Holds the fixed end of a suspension spring in a robot's track frame, and helps to keep the frame's two plates apart.

- The plates' facing sides are 39 mm apart. Each has a round seat 14 mm across and 2 mm deep for this part.
- An M8 × 16 screw comes through each plate on the seat's axis. 4 mm of plate is left under the seat.
- The spring pulls square to the axis, midway between the plates, with up to 503 N at full travel and many times an hour.
- The spring ends in a closed eye of 3.6 mm wire, 15.4 mm inside. It must go on over one end and then stay in the middle.
- Mud and water.
- 800 a year.

The length follows from the seats: 39 + 2 × 2 = 43 mm. The diameter is 13.9 mm, which enters the 14 mm seats and lets the 15.4 mm eye slip over. A groove 4.5 mm wide, with a 10 mm root, then holds the 3.6 mm wire in the middle.

The groove is the weakest place. Taken as a beam of about 41 mm on two supports, 503 N gives 5.2 N m, or 52 MPa in a solid 10 mm section. A thread right through would leave a 10/8 mm tube there, at 89 MPa, so the part is tapped from both ends instead. The M8 threads are 14 mm deep, enough for the 12 mm of screw that enters, and the drill points stop 2.5 mm from the middle, just outside the groove.

It is all round work, so it is turned from free-cutting steel, which suits 800 a year, and zinc plated against the wet. The ends are chamfered 0.5 mm to find their seats.

The part in CadQuery (millimetres):

```python
"""Spring anchor."""

import cadquery as cq

FRAME_GAP = 39
SPACER_D = 13.9
SPACER_THREAD = 14
HOOK_GROOVE = (10, 4.5)
SEAT_DEPTH = 2
POST_L = FRAME_GAP + 2 * SEAT_DEPTH


def turned(profile):
    """A piece turned about z from its (diameter, z) profile."""
    points = [(d / 2, z) for d, z in profile]
    return cq.Workplane("XZ").polyline(points).close().revolve(360, (0, 0, 0), (0, 1, 0))


def tapped(size, pitch, depth):
    """A blind tapped hole that runs down from z = 0: the thread, three pitches of tap drill, and the drill's point."""
    core, end = round(size - pitch + 0.01, 1), depth + 3 * pitch
    return turned([(0, 0), (size, 0), (size, -depth), (core, -depth), (core, -end), (0, -end - 0.18 * core)])


def grooved(length):
    """A spacer with a groove for a spring's hook."""
    half, (root, width) = length / 2, HOOK_GROOVE
    side = [(SPACER_D - 1, half), (SPACER_D, half - 0.5), (SPACER_D, width / 2), (root, width / 2)]
    return [(d, -z) for d, z in side] + side[::-1]


side = grooved(POST_L)
hole = tapped(8, 1.25, SPACER_THREAD).translate((0, 0, POST_L / 2))

spacer = (
    turned([(0, -POST_L / 2), *side, (0, POST_L / 2)])
    .cut(hole)
    .cut(hole.mirror("XY"))
)

result = spacer
```
